Each of these springs touches one blade of an IEC 60603-7 plug and leads its signal, and up to 1.5 A, to a circuit board. Measured back from the jack's face and up from the plug's underside, it is held in a plate from 21 to 23 mm back with its underside 2.5 mm up, ends in a 0.9 mm hole in the 1.6 mm board behind, and rests without a plug on a ledge 7.6 mm up and 2.1 mm back, in a slot 0.6 mm wide. Springs in the same row are 2.04 mm apart, with others halfway between them 1.8 mm higher; the blade should feel at least 1 N through many insertions, and 9.6 million are needed a year.

Phosphor bronze strip, 0.5 mm thick, is stiff enough for the contact force and easily stamped at this volume; gold keeps the contact clean.

The spring runs forward from the plate, bends 13.6 mm behind the face and slopes up at 24 degrees to the ledge, so a blade wipes along it. The inside bend radius is 1 mm, twice the thickness. Formed 0.8 mm lower at the tip than it sits, it presses on the ledge from the start; about 1.7 N on a blade is expected, to be tested.

It is 0.45 mm wide at the tip, clear in its slot, and widens from 8.7 mm back to 1.4 mm at the root, where the bending moment is greatest. The narrow part carries 1.5 / 0.225 = 6.7 A/mm² over a short length.

Barbs hold the shank in the plate. A 1.68 mm shoulder stops against the plate's front and leaves 0.36 mm to the next one.

The part in CadQuery (millimetres):

```python
"""Jack spring odd, drawn as it sits on the ledge; it is formed 0.8 mm lower at the tip."""

from math import cos, radians, sin, tan
import cadquery as cq

BITE = 0.08
BITE_L = 0.6
TAIL_OUT, TAIL_POINT = 1, 0.1  # beyond the board
STOP_Z = 8.7
JACK_D = 23
ROOM_TOP = 11.2
LEDGE_Y = 7.6
LEDGE_Z = 2.1
INSERT_T = 2
INSERT_Z = JACK_D - INSERT_T
SLOPE, SPRING_R, TIP_Z, TAPER_Z = 24, 1, 1.3, STOP_Z
TIP_Y = LEDGE_Y + (LEDGE_Z - TIP_Z) * tan(radians(SLOPE))
SPRING_T, SPRING_W, SPRING_SHANK, SHANK_L = 0.5, 0.45, 1.4, 1.7  # the shank ends short of the board
SHOULDER_W, SHOULDER_L = 1.68, 0.5  # holds the insert down on the board
ODD_Y = 2.5
BOARD_T = 1.6


def both_sides(half):
    """A whole outline from its right half."""
    return half + [(-x, y) for x, y in reversed(half)]


def barb(shank, z, way):
    """A tooth on the edge of a shank that is pressed in along z, this way."""
    return [(shank / 2, z - way * BITE_L / 2), (shank / 2 + BITE, z - way * BITE_L / 2), (shank / 2, z + way * BITE_L / 2)][::way]


SPRING_END = JACK_D + BOARD_T + TAIL_OUT
SPRING_PLAN = [(SPRING_W / 2, TAPER_Z), (SPRING_SHANK / 2, INSERT_Z - SHOULDER_L),
               (SHOULDER_W / 2, INSERT_Z - SHOULDER_L), (SHOULDER_W / 2, INSERT_Z), (SPRING_SHANK / 2, INSERT_Z),
               *barb(SPRING_SHANK, INSERT_Z + INSERT_T / 2, 1), (SPRING_SHANK / 2, INSERT_Z + SHANK_L), (SPRING_W / 2, INSERT_Z + SHANK_L),
               (SPRING_W / 2, SPRING_END - 2 * TAIL_POINT), (SPRING_W / 2 - TAIL_POINT, SPRING_END)]


def knee_z(tail_y):
    """Where a spring's underside turns from its tail into the slope."""
    return LEDGE_Z + (LEDGE_Y - tail_y) / tan(radians(SLOPE))


tail_y = ODD_Y
slope = radians(SLOPE)
outer_knee = (tail_y, knee_z(tail_y))
inner_knee = (tail_y + SPRING_T, knee_z(tail_y) + SPRING_T * tan(slope / 2))

# the bent strip, seen from the side
strip = (
    cq.Workplane("YZ")
    .polyline([
        (tail_y, SPRING_END),
        outer_knee,
        (TIP_Y, TIP_Z),
        (TIP_Y + SPRING_T * cos(slope), TIP_Z + SPRING_T * sin(slope)),
        inner_knee,
        (tail_y + SPRING_T, SPRING_END),
    ])
    .close()
    .extrude(SHOULDER_W, both=True)
    .edges(cq.selectors.NearestToPointSelector((0, *outer_knee)))
    .fillet(SPRING_R + SPRING_T)
    .edges(cq.selectors.NearestToPointSelector((0, *inner_knee)))
    .fillet(SPRING_R)
)

# its outline, seen from above
plan = (
    cq.Workplane("XZ")
    .polyline(both_sides([(SPRING_W / 2, 0), *SPRING_PLAN]))
    .close()
    .extrude(-ROOM_TOP)
)

result = strip.intersect(plan)
```
